All supply lines of a palletizing robot plug in at the back of its cast base, through this panel, which closes an opening of 246 x 104 mm in a flat face 290 mm wide, with four M6 threads at 268 x 80 mm. From the opening's centre, seen from outside, two levered sockets sit at x = 22 and 96 mm, each needing a 35 x 82 mm passage and M4 fixings at 32 x 103 mm; an M16 air fitting sits at x = -30, an M6 earth bolt 33 mm below it, and at x = -88 a 76 x 110 mm cover, fixed by M4 screws at 56 x 96 mm, carries a 60 x 80 mm battery board on its back. Fitters must be able to change the batteries while the sockets stay plugged in, hands pull hard on the levers, and 150 a year go into dusty halls.

This is a flat panel with many openings, so laser cutting gives the outline and windows in one go. Only the small holes are drilled and tapped afterwards.

- **Thickness:** 4.76 mm S235 gives an M4 thread nearly seven turns. Sockets and battery cover screw straight in, with no loose nuts behind the panel.
- **Outline:** 288 x 130 mm laps the opening by 21 mm at the ends, where the M6 screws sit, and by 13 mm above and below.
- **Battery window:** 64 x 84 mm lets the 60 x 80 mm board through with 2 mm all round. It has its own opening, so the board comes out while the sockets stay connected.
- **Air and earth:** clearance holes of 17.5 and 6.6 mm, as both are held by nuts.

Tumbling takes the edge off the corners that hands meet, and powder coat keeps rust away. The coat also insulates, so before coating a disc of 16 mm round the earth hole is masked on the panel's back: the earth terminal must bear on bare steel there, or the panel itself isn't earthed. The M4 threads are plugged at the same time.

The part in FreeCAD (millimetres):

```python
"""Connector plate."""

import FreeCAD as App
import Part
from FreeCAD import Vector

CLEAR = {3: 3.4, 4: 4.5, 5: 5.5, 6: 6.6, 8: 9, 10: 11, 12: 13.5, 16: 17.5, 20: 22}
PLATE = 4.76
PANEL_W = 288
PANEL_H = 130
SOCKET_X = (96, 22)
SOCKET_CUT = (35, 82)
SOCKET_HOLES = (32, 103)
AIR_X = -30
EARTH_Y = -33
BATTERY_X = -88
BATTERY_WINDOW = (64, 84)
BATTERY_SCREWS = (56, 96)


def corners(w, h, at=(0, 0)):
    return [(at[0] + i * w / 2, at[1] + j * h / 2) for i, j in ((-1, -1), (1, -1), (1, 1), (-1, 1))]


def oblong(w, h, r, at=(0, 0)):
    """A block as thick as the plate, with rounded upright edges."""
    block = Part.makeBox(w, h, PLATE, Vector(at[0] - w / 2, at[1] - h / 2, 0))
    return block.makeFillet(r, [e for e in block.Edges if e.BoundBox.ZLength > PLATE / 2])


def drill(d, points):
    """Cutters for through holes of diameter d."""
    return [Part.makeCylinder(d / 2, PLATE + 2, Vector(x, y, -1)) for x, y in points]


PANEL_BOLTS = corners(PANEL_W - 20, PANEL_H - 50)
SOCKET_BOLTS = [p for x in SOCKET_X for p in corners(*SOCKET_HOLES, (x, 0))]
PANEL_HOLES = {
    "fixing": drill(CLEAR[6], PANEL_BOLTS),
    "sockets": drill(4, SOCKET_BOLTS),  # M4 thread
    "air": drill(CLEAR[16], [(AIR_X, 0)]),
    "earth": drill(CLEAR[6], [(AIR_X, EARTH_Y)]),
    "cover": drill(4, corners(*BATTERY_SCREWS, (BATTERY_X, 0))),  # M4 thread
}

part = oblong(PANEL_W, PANEL_H, 8)
for x in SOCKET_X:
    part = part.cut(oblong(*SOCKET_CUT, 3, (x, 0)))
part = part.cut(oblong(*BATTERY_WINDOW, 3, (BATTERY_X, 0)))
for holes in PANEL_HOLES.values():
    part = part.cut(holes)

result = part
Part.show(result)
```
